Where a robot arm swings through 90 degrees on its shoulder, a 4 mm cable, a 1.2 mm coax and a 3 mm water tube pass through the hollow pivot and then bend over the face of a gear. The passage is 14 mm wide and 33.5 mm long from its inner end to the gear's face, where the edge is chamfered 1 mm; the gear is 78 mm across its teeth, and a cover lies 7 mm above it. A second gear, 50 mm across its teeth, meshes with it at 60 mm between centres; its face stands 0.2 mm higher than the first one's, and 0.5 mm higher when it has slid along its pin as far as it can. The part must keep the lines off metal edges and teeth, turns with the gear, and stays dry inside the arm; 60 a year.

It is a thin tube with a wide, thin disc on it. Turned from bar, a 77 mm blank would go almost wholly to chips, and 60 a year do not pay for a mould, so it is printed in nylon powder. PA12 is kind to cable jackets, but it comes out of the powder grainy, so the part is vapour-smoothed before any line rubs on it.

The tube is 13.6 mm outside and 11.6 mm inside. That slides into the passage with room for glue and leaves space for the three lines side by side.

The disc is 1 mm thick and ends 0.5 mm inside the tooth tips, so it screens the teeth without reaching past them. But it also reaches 3.5 mm over the second gear, which stands up to 0.5 mm higher than the first. A disc that floats 0.7 mm above the first gear clears the second by only 0.2 mm, and nothing sets its height while the glue is wet: pushed down onto the first gear, it rubs on the second. So a shoulder underneath, 44 mm across and 1 mm high, rests on the first gear's face, and holds the disc square and at its height. That leaves at least 0.5 mm above the second gear, and 5 mm under the cover for the lines.

Where tube and shoulder meet, a cone thickens the corner. It dips 0.5 mm into the gear's chamfer without touching it, so the shoulder alone seats the part. The mouth is broken by 1.5 mm, since the lines bend over it each time the arm moves.

The model, in build123d:

```python
"""Cable sleeve. It lines the lift trunnion, and its flange keeps the cables off the lift gear's teeth. A shoulder under the flange rests on that gear's face. Z is measured from the middle of the arm: the passage's inner end lies at 30, and the gear's face at 63.5."""

import math
from collections import namedtuple
from build123d import *

Form = namedtuple("Form", "module pressure backlash")  # of involute teeth; each gear is thinned by the backlash
ARM_HALF = 74
COVER_T = 10
SEAM = ARM_HALF - COVER_T
TRUNNION_Z = (30, 50)
TRUNNION_BORE = 14
ARM_FORM = Form(2, 25, 0.04)
LIFT_TEETH = 37


def spun(rim):
    """A solid turned about Z from (radius, z) corners."""
    rim = [p for p, before in zip(rim, rim[-1:] + rim) if math.dist(p, before) > 1e-6]
    return Solid.revolve(Face(Wire.make_polygon([(r, 0, z) for r, z in rim])), 360, Axis.Z)


def outline_of(corners):
    """(diameter, z) corners as (radius, z); a third number chamfers that corner."""
    points, rim = [Vector(c[0] / 2, c[1]) for c in corners], []
    for k, (corner, p) in enumerate(zip(corners, points)):
        ends = [p + (q - p).normalized() * corner[2] for q in (points[k - 1], points[(k + 1) % len(points)])] if len(corner) > 2 else [p]
        rim += [(e.X, e.Y) for e in ends]
    return rim


def turned(*corners):
    add(spun(outline_of(corners)))


def tip_d(form, teeth):
    return form.module * (teeth + 2)


bore, outside, shoulder, tip = TRUNNION_BORE - 2.4, TRUNNION_BORE - 0.4, 44, tip_d(ARM_FORM, LIFT_TEETH)
with BuildPart() as part:
    turned((bore, TRUNNION_Z[0]), (outside, TRUNNION_Z[0], 0.3), (outside, SEAM - 1), (outside + 1, SEAM - 0.5), (shoulder, SEAM - 0.5), (shoulder, SEAM + 0.5),
           (tip - 1, SEAM + 0.5), (tip - 1, SEAM + 1.5), (bore, SEAM + 1.5, 1.5))

result = part.part
```
